A robot lies down over a wireless charging pad, and this flap swings out of its back to lay the receiver on the pad. The receiver is 40 x 30 mm and 1.3 mm thick, with a small module on its back; its middle sits 22.7 mm from the hinge, and the coil should end within about 3 mm of the pad. The hinge is a 2 mm steel pin. A torsion spring 3 mm across and 3.3 mm long sits on the pin, with one 6 mm leg lying on the flap. The flap folds into a recess 44.8 mm wide, whose floor lies 1 mm inward of the hinge's axis and reaches 6 mm past it. It must stop by itself 24 degrees out. A finger may press on its free edge with 5 N. It is used indoors, and 20 are needed a year.

The flap is a tray, 44 mm wide and 3.5 mm thick, printed in ABS on its thin face with the tray open upward. Only 0.8 mm of plastic lies between coil and pad, which leaves most of the 3 mm for the angle at which the flap comes to rest.

Past the hinge it has a 5 mm tail, cut at 24 degrees. When the flap is out, the tail lies flat on the recess's floor and stops it, so no separate stop is needed. The knuckle has a 2.4 mm hole, free on the 2 mm pin, and a 4.6 mm gap in its middle for the spring.

Five newtons at the free edge, 32 mm from where the tray begins, make 160 N mm. The 0.8 mm floor with its two 1.8 mm side walls sees about 14 MPa there, which the print can take.

CAD program (CadQuery, mm):

```python
"""Charging flap. A tray for the receiver, about its hinge, with its thin face toward -z. Its tail stops it when it is out"""

import math
import cadquery as cq

COIL_W = 40
COIL_H = 30
COIL_UP = 22.7
COIL_SKIN = 0.8
FLAP_W, FLAP_L, FLAP_T, FLAP_TAIL, FLAP_SWING = 44, 39.5, 3.5, 5, 24
HINGE_IN = 2.5
KNUCKLE_R = 2.3
PIN_HOLE = 2.4
TORSION_WIRE = 0.4
TORSION_R = 1.3
TORSION_GROOVE = 4.6
FIT = 0.2
EDGE_CHAMFER = 0.8

inner, swing = FLAP_T - HINGE_IN, math.radians(FLAP_SWING)
tail = lambda y: (y, (inner + y * math.sin(swing)) / math.cos(swing))

section = [
    (-FLAP_TAIL, -HINGE_IN),
    (FLAP_L - EDGE_CHAMFER, -HINGE_IN),
    (FLAP_L, -HINGE_IN + EDGE_CHAMFER),
    (FLAP_L, inner),
    (0, inner),
    tail(0),
    tail(-FLAP_TAIL),
]
knuckle = cq.Workplane("YZ").circle(KNUCKLE_R).extrude(FLAP_W / 2, both=True)
pin_hole = cq.Workplane("YZ").circle(PIN_HOLE / 2).extrude(FLAP_W, both=True)

pocket = (
    cq.Workplane("XY", origin=(0, COIL_UP, COIL_SKIN - HINGE_IN))
    .rect(COIL_W + 2 * FIT, COIL_H + 2 * FIT)
    .extrude(FLAP_T)
    .edges("|Z")
    .fillet(2)
)

# The spring lies in a gap of the knuckle, with one leg on its floor
groove = cq.Workplane("XY", origin=(0, -FLAP_TAIL, -TORSION_R - TORSION_WIRE / 2)).box(
    TORSION_GROOVE, FLAP_TAIL + COIL_UP, FLAP_T + KNUCKLE_R, centered=(True, False, False)
)

flap = (
    cq.Workplane("YZ")
    .polyline(section)
    .close()
    .extrude(FLAP_W / 2, both=True)
    .union(knuckle)
    .cut(pin_hole)
    .cut(pocket)
    .cut(groove)
)

result = flap
```
